- The lever carries a circuit breaker's plastic handle and moves the upper ends of its two main springs.
- Datum: its pivot, handle upright, x toward the load end, z toward the front. It swings from -18° (ON) to 18.5° (reset).
- Pivots: a 4 mm stud on each side, with 1.9 mm free between side plate and stud head. The plates' outer faces are 31.04 mm apart.
- Handle: seats at z 33.5; two 2.2 mm screws from below at x 0.6, y ±5.
- Springs: 1.9 mm wire hooks at x -7, y ±8.5, z 33.5; 292 N together.
- A 4 mm cross pin at (-17.8, 17.7), fitted from one side, resets the latch.
- If a contact welds, two links with 3.8 mm end radii stand at (16.6, -7.8), in line with the studs' gaps. They must stop the lever at 8.5°.
- A fixed pin end leaves 20 mm of radius toward the load end.
- Hand force: 60 N, 56 mm from the pivot.
- 100,000 a year.

Two pivots outside the side plates and a spring anchor above them call for a bridge. One strip of 1.52 mm 16MnCr5 is pierced, trimmed and bent into a U in a progressive die.

- **Ears:** 31.4 mm apart inside, which leaves 0.18 mm to each plate. Their pivot holes are 4.1 mm.
- **Spring anchors:** each hook lies over a 3 mm strip between an edge notch and a slot, both 2.1 mm wide for the 1.9 mm wire.
- **Strength:** 146 N on an 8 mm lever bends the 9.4 x 1.52 mm left beside the slots to about 320 MPa, if the ears give no support. Soft sheet could yield, so the lever is case hardened.
- **Toes:** they reach 19.4 mm out, with flat undersides 1.5 mm below the pivot. These land on the links at 8.5°, and the ends clear the fixed pin by 0.6 mm.
- **Cross pin:** one ear has a 4.1 mm hole and the other 3.1 mm, so a stepped pin enters from one side.

Zinc plating follows hardening. Within four hours of plating, the levers are baked at about 190 °C for at least eight hours: hydrogen from the bath could otherwise crack the hard case under the springs' steady pull.

The model, in OpenSCAD:

```openscad
// Handle lever. Its ears carry the reset pin, and its toes meet the isolation links.

$fn = 96;
EPS = 0.01;

BOTH = [-1, 1];
SHEET = 1.52;
LENGTH = 140;
WIDTH = 90;
ANCHOR = 32;
HOOK_X = -7;
RESET_PIN = [-17.8, 17.7];  // a point of the side view, (x, z)
LEVER_TOE = [19.4, -1.5];
PIN_D = 4;
TAIL_D = 3;
PLAY = 0.1;
LEVER_Y = 15.7;
SPRING_Y = 8.5;
LEVER_X = [-10.5, 4.5];
LEVER_R = 2.3;
SKIRT_R = 40.5;
HANDLE_SCREWS = [for (s = BOTH) [0.6, s * 5]];

function unit(v) = v / norm(v);

// The points of the arc that rounds corner p between its neighbours a and b.
function arc(a, p, b, radius) =
    let (
        u = unit(a - p),
        v = unit(b - p),
        half = acos(u * v) / 2,
        centre = p + unit(u + v) * radius / sin(half),
        from = p + u * radius / tan(half) - centre,
        start = atan2(from.y, from.x),
        sweep = (cross(u, v) < 0 ? 1 : -1) * (180 - 2 * half),
        n = max(2, ceil($fn * abs(sweep) / 360))
    )
    [for (i = [0 : n]) centre + radius * [cos(start + sweep * i / n), sin(start + sweep * i / n)]];

// A face from corners: (x, y) or (x, y, radius).
module outline(corners) {
    n = len(corners);
    xy = [for (c = corners) [c[0], c[1]]];
    polygon([
        for (i = [0 : n - 1])
            each len(corners[i]) == 3
                ? arc(xy[(i + n - 1) % n], xy[i], xy[(i + 1) % n], corners[i][2])
                : [xy[i]]
    ]);
}

module band(x0, x1, y, width, radius) {
    translate([min(x0, x1) + radius, y - width / 2 + radius])
        offset(r = radius)
            square([abs(x1 - x0) - 2 * radius, width - 2 * radius]);
}

// A side view, drawn out to both sides.
module slab() {
    rotate([90, 0, 0])
        linear_extrude(2 * LENGTH, center = true)
            children();
}

// The end view of the bent strip.
module strip() {
    outer = LEVER_Y + SHEET;
    top = ANCHOR + SHEET;
    outline([
        [-outer, -5], [-LEVER_Y, -5],
        [-LEVER_Y, ANCHOR, LEVER_R], [LEVER_Y, ANCHOR, LEVER_R],
        [LEVER_Y, -5], [outer, -5],
        [outer, top, LEVER_R + SHEET], [-outer, top, LEVER_R + SHEET]
    ]);
}

module side() {
    x = RESET_PIN.x;
    z = RESET_PIN.y;
    toe_x = LEVER_TOE.x;
    toe_z = LEVER_TOE.y;
    x0 = LEVER_X[0];
    x1 = LEVER_X[1];
    outline([
        [-4.6, -4.6, 4], [4, -4.6, 4], [14, toe_z, 3],
        [toe_x, toe_z, 0.8], [toe_x, toe_z + 3.5, 2],
        [x1, 5.5, 3], [x1, SKIRT_R], [x0, SKIRT_R],
        [x0, z + 7, 2], [x - 3.8, z + 3.2, 3.8],
        [x - 3.8, z - 3.2, 3], [-4.6, 9, 3]
    ]);
}

module lever() {
    difference() {
        intersection() {
            rotate([90, 0, 90])
                linear_extrude(2 * LENGTH, center = true)
                    strip();
            slab() side();
        }

        slab() circle(d = PIN_D + PLAY);
        slab() translate(RESET_PIN) circle(d = TAIL_D + PLAY);
        translate([RESET_PIN.x, 0, RESET_PIN.y])
            rotate([-90, 0, 0])
                cylinder(d = PIN_D + PLAY, h = WIDTH);

        translate([0, 0, ANCHOR - EPS])
            linear_extrude(SKIRT_R - ANCHOR + EPS) {
                // each spring's hook lies over the web between a notch and a slot
                for (s = BOTH, t = BOTH)
                    band(HOOK_X + s * 1.5, HOOK_X + s * 5.1, t * SPRING_Y, 2.1, 1);
                for (p = HANDLE_SCREWS)
                    translate(p) circle(d = 2.3);
            }
    }
}

lever();
```
